Wanted: the floating housing of a robot vacuum's floor brush, 200,000 a year. Datum: floor z 0, robot's centre x 0, y 0, front −y, mm.

The brush is 39 across and turns at 1,200 rpm about y −51, z 19.5. Its right bearing is a block 16 square, x −82.5 to −74.2. A gear case closes the left end at x 76.5.

The housing hinges on the chassis about y −96, z 18.3, in bearings 5.3 wide at x ±57 to ±61. It must swing 2° down and 6° up. Fixed stops lie at z 15.65 and 29.3, around x ±95, y −20 to −12.

Dirt leaves rearward through a rubber bellows, 70.3 × 12.3 outside, at y −27, z 51. A removable guard closes the underside at z 13.5, with 7 mm hooks at x ±45 in front and sprung latches at x ±44 behind.

The floor drags with up to 8 N. The chassis opening is 184 wide, and 198 at the stops. The right side brush turns in a dish centred on x −103, y −98, which rises beside the housing's front corner: its upper face has a radius of 32 at z 13.5 and 25 at z 17. Toward the housing the dish is cut off along a line from x −81.3, y −75.4 to x −91.8, y −67.4.

Everything that must follow the brush belongs in one piece, so this is a single ABS moulding. Its chamber has a radius of 21 mm, 1.5 mm clear of the bristles, and a 2 mm wall. It rises into a box whose rear opening is the 70 × 12 mm throat.

Two arms reach forward to 5 mm pins, with 0.3 mm of play in their bearings. At the rear, lugs stand out to x ±98. At 6° their far edge, 84 mm from the hinge, rises 8.8 mm and meets the upper stop. At 2° they sink 2.8 mm to the lower one.

Ribs hold the right bearing's block with 0.15 mm on each side, so it can't turn. The left end is open: the brush's drive is screwed on there, into two pilots.

The guard's hooks lie on a ledge in front. Its latches snap into windows in a shelf behind, whose ends take the floor's drag. Two slides form the throat and the open end; all else draws downward.

CAD program (CadQuery, mm):

```python
"""Roller housing."""

import math
import cadquery as cq

DRAFT, DEEP_DRAFT, SHUT_DRAFT = 1, 0.6, 3  # the last on edges along which the mould's halves shut on each other
ROOT = 1.2
THIN_ROOT = 0.9
SIDES = (1, -1)  # left, right
PILOT = 2.3
ROLLER_Y = -51
ROLLER_Z = 19.5
FLOAT_Y = -96
FLOAT_Z = 18.3
FLOAT_X = (57, 61.5, 66.3)
FLOAT_PIN = 5
CHAMBER_R, CHAMBER_Z, SHELF_TOP, CHAMBER_X = 21, 13.5, 15.5, (-89, 76.5)
ROLLER_CASE_SCREWS = ((-32.5, 38.5), (-76.5, 27))
STOP_LUG_X = 98
STOP_LUG_Y = (-20, -12)
STOP_LUG_Z = (18.45, 20.5)
THROAT_Z = 51
THROAT = (70, 12)
THROAT_Y = -27
GUARD_X = 91
GUARD_Y = (-74.6, -9.3)
LATCH_X, LATCH_Y, HOOK_X = (40.7, 59.6), -20.7, 45
LATCH_PLAY = 0.25
END_CAP, END_CAP_X, ROLLER_SHIFT = 16, (-82.5, -74.2), 4


def block(x, y, z, draft=0, radius=0):
    """A block between pairs of limits, narrowing by the draft from the first z to the second."""
    plan = cq.Workplane("XY", origin=(sum(x) / 2, sum(y) / 2, z[0]))
    plan = plan.rect(x[1] - x[0] - 2 * radius, y[1] - y[0] - 2 * radius)
    if radius:
        plan = plan.offset2D(radius)
    return plan.extrude(z[1] - z[0], taper=draft)


def both(body):
    """A body on the left and its mirror image."""
    return body.mirror("YZ", union=True)


def arch(at, r0, drop, r1, x0, x1):
    """A round top and the tangents from it to a circle below, down to the chamber's rim."""
    flare = math.asin((r1 - r0) / drop)
    (y, z), side = at, r0 * math.cos(flare)
    shoulder = z + r0 * math.sin(flare)
    foot = side + (shoulder - CHAMBER_Z) * math.tan(flare)
    return (
        cq.Workplane("YZ", origin=(x0, 0, 0))
        .moveTo(y - foot, CHAMBER_Z)
        .lineTo(y - side, shoulder)
        .threePointArc((y, z + r0), (y + side, shoulder))
        .lineTo(y + foot, CHAMBER_Z)
        .close()
        .extrude(x1 - x0)
    )


def chamber(radius, x0, x1):
    return arch((ROLLER_Y, ROLLER_Z), radius, 30, radius + 0.5, x0, x1)


def level(z):
    """Picks the edges that lie at a height."""
    return lambda edge: all(abs(edge.positionAt(t).z - z) < 1e-3 for t in (0, 0.4, 1))


def inside_corners(body, where):
    """The edges at which two faces of the body meet in a sharp hollow."""
    solid = body.val()

    def hollow(edge):
        sides = edge.ancestors(solid, "Face").Faces()
        if len(sides) < 2:
            return False
        middle = edge.positionAt(0.5)
        one, other = (face.normalAt(middle) for face in sides[:2])
        return one.cross(other).Length > 0.3 and solid.isInside(middle + (one - other) * 0.01)

    return body.edges().filter(where).filter(hollow)


def lean(height, draft=DEEP_DRAFT):
    return height * math.tan(math.radians(draft))


def throat_opening():
    return (
        cq.Workplane("XZ", origin=(0, THROAT_Y + 0.5, THROAT_Z))
        .rect(THROAT[0] - 6, THROAT[1] - 6)
        .offset2D(3)
        .extrude(3.7)
    )


def case_pilots():
    return (
        cq.Workplane("YZ", origin=(CHAMBER_X[1], 0, 0))
        .pushPoints(ROLLER_CASE_SCREWS)
        .circle(PILOT / 2)
        .extrude(-8.5)
    )


def housing_notches():
    """Windows for the guard's hooks, and a corner that clears the side brush's dish."""
    x0, front = CHAMBER_X[0], ROLLER_Y - CHAMBER_R - 1
    windows = both(block((HOOK_X - 4.5, HOOK_X + 4.5), (GUARD_Y[0] - 0.25, front + 2), (CHAMBER_Z, SHELF_TOP + 4), SHUT_DRAFT))
    corner = (
        cq.Workplane("XY", origin=(0, 0, CHAMBER_Z))
        .polyline([(x0 - 2, front + 6.3), (x0 - 2, front - 3), (x0 + 10.3, front - 3)])
        .close()
        .extrude(3.6, taper=SHUT_DRAFT)
    )
    return windows.union(corner)


LATCH_MIDDLE = -15.5
LATCH_W = 6.8
THUMB_TOP = 6.4

(x0, x1), front, rear = CHAMBER_X, ROLLER_Y - CHAMBER_R - 1, ROLLER_Y + CHAMBER_R + 1
housing = chamber(CHAMBER_R + 2, x0, x1)
cored = block((x1 - 10, x1), (-90, front - 1.6), (CHAMBER_Z, ROLLER_CASE_SCREWS[1][1] - 2.8))
for at in ROLLER_CASE_SCREWS:
    housing = housing.union(arch(at, 3, at[1], 3.6, x1 - 10, x1).cut(cored))
housing = housing.intersect(block((x0, x1 + 5), (-100, 0), (CHAMBER_Z, 60), DRAFT))
housing = housing.union(
    block((-THROAT[0] / 2 - 5, THROAT[0] / 2 + 5), (ROLLER_Y - 1, THROAT_Y + 0.4), (CHAMBER_Z, THROAT_Z + 11), DEEP_DRAFT, 4)
    .faces(">Z")
    .edges()
    .fillet(THIN_ROOT + 2)
)
housing = inside_corners(housing, lambda edge: abs(edge.Center().x) < THROAT[0] / 2 + 6).fillet(ROOT)

# shelf for the latches, ribbed and cranked stop lugs, ledge for the hooks, and the float's arms with their pins
housing = (
    housing.union(block((x0 + 0.5, x1 - 0.5), (rear, GUARD_Y[1]), (CHAMBER_Z, SHELF_TOP)))
    .union(block((1 - GUARD_X, GUARD_X - 1), STOP_LUG_Y, (CHAMBER_Z, SHELF_TOP)))
    .union(block((-FLOAT_X[2], FLOAT_X[2]), (GUARD_Y[0] - 4.4, front), (CHAMBER_Z, SHELF_TOP)))
)
housing = inside_corners(housing, level(SHELF_TOP)).fillet(THIN_ROOT)
lug_middle = sum(STOP_LUG_Y) / 2
housing = housing.union(both(block((LATCH_X[0] + 11, GUARD_X - 1), (lug_middle - 1, lug_middle + 1), (SHELF_TOP, FLOAT_Z), DRAFT)))
low, high = STOP_LUG_Z
lugs = block((-STOP_LUG_X - 1, STOP_LUG_X + 1), STOP_LUG_Y, (CHAMBER_Z, high), DRAFT)
crank = (
    cq.Workplane("XZ", origin=(0, STOP_LUG_Y[1] + 1, 0))
    .polyline([
        (GUARD_X - 2.7, CHAMBER_Z),
        (GUARD_X - lean(low - CHAMBER_Z, SHUT_DRAFT), CHAMBER_Z),
        (GUARD_X, low),
        (STOP_LUG_X, low),
        (STOP_LUG_X, high),
        (GUARD_X - 2.4, high),
    ])
    .close()
    .extrude(STOP_LUG_Y[1] - STOP_LUG_Y[0] + 2)
)
housing = housing.union(both(crank.intersect(lugs)))
housing = housing.union(both(block(FLOAT_X[1:], (FLOAT_Y, front), (FLOAT_Z - FLOAT_PIN / 2, FLOAT_Z))))
housing = housing.union(both(block(FLOAT_X[1:], (GUARD_Y[0] - 4.4, front), (SHELF_TOP, FLOAT_Z - FLOAT_PIN / 2))))
pin = cq.Workplane("YZ", origin=(FLOAT_X[0], FLOAT_Y, FLOAT_Z)).circle(FLOAT_PIN / 2).extrude(FLOAT_X[2] - FLOAT_X[0])
housing = housing.union(both(pin))
housing = housing.cut(chamber(CHAMBER_R, x0, x1).intersect(block((x0 + 2, x1 + 5), (-100, 0), (CHAMBER_Z, 60), DRAFT)))
housing = inside_corners(
    housing, lambda edge: edge.Center().x < x0 + 3 and abs(edge.Center().y - ROLLER_Y) < CHAMBER_R + 0.5
).fillet(THIN_ROOT)
housing = housing.cut(
    block((-THROAT[0] / 2 - 3, THROAT[0] / 2 + 3), (ROLLER_Y + 1, THROAT_Y - 1.6), (CHAMBER_Z, THROAT_Z + 9), DEEP_DRAFT, 2)
    .faces(">Z")
    .edges()
    .fillet(THIN_ROOT)
)

# seat of the roller's end cap
half = END_CAP / 2 + 0.15
reach = END_CAP_X[1] - ROLLER_SHIFT
seat = [
    block((x0 + 1, reach), sorted((ROLLER_Y + side * (half - 0.2), ROLLER_Y + side * (half + 1.9))), (ROLLER_Z + CHAMBER_R + 2, CHAMBER_Z + 2), DEEP_DRAFT)
    for side in SIDES
]
seat.append(block((x0 + 1, reach), (ROLLER_Y - 0.9, ROLLER_Y + 0.9), (ROLLER_Z + CHAMBER_R + 2, ROLLER_Z + half), DEEP_DRAFT))
for rib in seat:
    housing = housing.union(rib.intersect(chamber(CHAMBER_R + 1, x0 + 1, x1)))
housing = inside_corners(
    housing,
    lambda edge: edge.Center().x < reach - 0.5 and abs(edge.Center().y - ROLLER_Y) < half + 2.5 and edge.Length() > 2.5,
).fillet(0.6)

# the latches' windows; their rear ends take the floor's drag, and keep the guard's hooks on the ledge
hairpin_back = LATCH_MIDDLE + LATCH_W / 2 - lean(CHAMBER_Z - THUMB_TOP, SHUT_DRAFT)
housing = housing.cut(
    both(block((LATCH_X[0] - 1.2, LATCH_X[0] + 7.1), (LATCH_Y + 0.7, hairpin_back + LATCH_PLAY), (CHAMBER_Z, SHELF_TOP)))
)
housing = housing.cut(housing_notches()).cut(throat_opening()).cut(case_pilots())

result = housing
```
